Behind the camera on a medical robot arm's tool head, the metal housing is open and needs a smooth back that cannot hurt a patient. Heights are from the last joint's face. The housing's rear face is at 22.5 mm; its outline is 92 mm wide and reaches 94 mm from the tool axis, with a crown of 100 mm radius, flanks of 60 mm and corners of 28 mm. The opening in it follows that outline 6.5 mm further in, and ends 47.5 mm from the tool axis. The part must pass round a collar 75 mm across and stay above a light ring that ends at 12.8 mm. The camera's body reaches back to 22 mm and its cable comes in on the centre line through a channel 6 mm wide. It is wiped with alcohol; 100 are needed a year.

Only 9.7 mm lies between housing and light ring, and most of it should go into a soft edge. The cover is 9.5 mm deep, follows the housing's outline, and has its rear edge rounded to 9 mm.

A hollow reaches down to a height of 17 mm. It gives the camera 5 mm behind its body for the cable, and leaves a 4 mm floor. The hollow stays well inside the outline, so the large round does not break into it.

A lip, 2 mm high and 1.5 mm thick, enters the housing's opening with 0.2 mm of play and centres the cover for bonding. It is interrupted by 6 mm on the centre line, where the cable passes. Toward the collar the cover is cut to 75.4 mm.

It carries no load and no heat, so PA12 printed from powder will do, filled and painted silver.

The model, in FreeCAD:

```python
"""Pod cover. The pod's round back; a lip centres it in the camera's room."""

import FreeCAD as App
import Part
from FreeCAD import Vector
import math

PRINT_PLAY = 0.4
HEAD = 75
LIGHT_TOP = 13
CAMERA_WAY_D = 6
POD_FACE = 41.6
POD_TOP, POD_CROWN = 94, 100  # height over the axis, radius of the top
POD_HALF, POD_WIDEST, POD_FLANK = 46, 64, 60  # half width, its height, radius of a side
POD_CORNER, POD_WAIST, POD_BACK = 28, 35, 9
POD_SEAM = 22.5  # between the pod and its cover
ROOM_LEDGE, ROOM_FLOOR = 2, 17  # for the camera
WINDOW_FRAME, WINDOW_LOWER_RADIUS, WINDOW_CORNER = 4.5, 45.5, 9
CAMERA_SCREWS_Y = 72


def rounding(first, second, radius):
    """The circle on the right that touches two others. Hollow arcs have negative radii."""
    (a, ra), (b, rb) = first, second
    da, db = abs(ra - radius), abs(rb - radius)
    way = b - a
    length = way.Length
    way.normalize()
    along = (da**2 - db**2 + length**2) / (2 * length)
    across = Vector(way.y, -way.x, 0) * math.sqrt(da**2 - along**2)
    foot = a + way * along
    return max((foot + across, foot - across), key=lambda p: p.x), radius


def outline_face(circles):
    """A symmetric face from touching circles, listed from the top down the right side."""
    normals = [(b - a) / (ra - rb) for (a, ra), (b, rb) in zip(circles, circles[1:])]
    right = []
    for i, normal in enumerate(normals):
        centre, radius = circles[i]
        if i > 0:
            middle = (normals[i - 1] + normal).normalize()
            right.append(centre + middle * radius)
        right.append(centre + normal * radius)
    top = circles[0][0] + Vector(0, 1, 0) * circles[0][1]
    bottom = circles[-1][0] + Vector(0, -1, 0) * circles[-1][1]
    left = [Vector(-p.x, p.y, 0) for p in reversed(right)]
    points = [top] + right + [bottom] + left
    arcs = [Part.Arc(points[i - 1], points[i], points[i + 1]).toShape() for i in range(0, len(points), 2)]
    return Part.Face(Part.Wire(arcs))


def pod_outline(inset=0):
    """The pod without the head: a crown and two flanks with round corners."""
    crown = (Vector(0, POD_TOP - POD_CROWN, 0), POD_CROWN - inset)
    flank = (Vector(POD_HALF - POD_FLANK, POD_WIDEST, 0), POD_FLANK - inset)
    return [crown, rounding(crown, flank, POD_CORNER - inset), flank]


def window_outline(inset=0):
    pod = pod_outline(WINDOW_FRAME + inset)
    lower = (Vector(0, 0, 0), -(WINDOW_LOWER_RADIUS + inset))
    return outline_face(pod + [rounding(pod[-1], lower, WINDOW_CORNER - inset), lower])


def head_outline():
    """The pod and its waist, which runs out just inside the collar's skin."""
    pod = pod_outline()
    head = (Vector(0, 0, 0), HEAD / 2 - 0.5)
    return outline_face(pod + [rounding(pod[-1], head, -POD_WAIST), head])


lip, tips = ROOM_LEDGE + PRINT_PLAY / 2, 18

cover = head_outline().translated(Vector(0, 0, LIGHT_TOP)).extrude(Vector(0, 0, POD_SEAM - LIGHT_TOP))
cover = cover.makeFillet(POD_BACK, [e for e in cover.Edges if e.CenterOfMass.z < LIGHT_TOP + 0.01])
cover = cover.cut(Part.makeCylinder((HEAD + PRINT_PLAY) / 2, POD_SEAM))
cover = cover.cut(Part.makeBox(2 * HEAD, HEAD, POD_SEAM, Vector(-HEAD, tips - HEAD, 0)))

rim = window_outline(lip).translated(Vector(0, 0, POD_SEAM)).extrude(Vector(0, 0, 2))
cover = cover.fuse(rim).removeSplitter()
room = window_outline(lip + 1.5).translated(Vector(0, 0, ROOM_FLOOR)).extrude(Vector(0, 0, POD_FACE))
cover = cover.cut(room)
cover = cover.cut(Part.makeBox(CAMERA_WAY_D, CAMERA_SCREWS_Y, POD_FACE, Vector(-CAMERA_WAY_D / 2, 0, POD_SEAM)))

result = cover.removeSplitter()
Part.show(result)
```
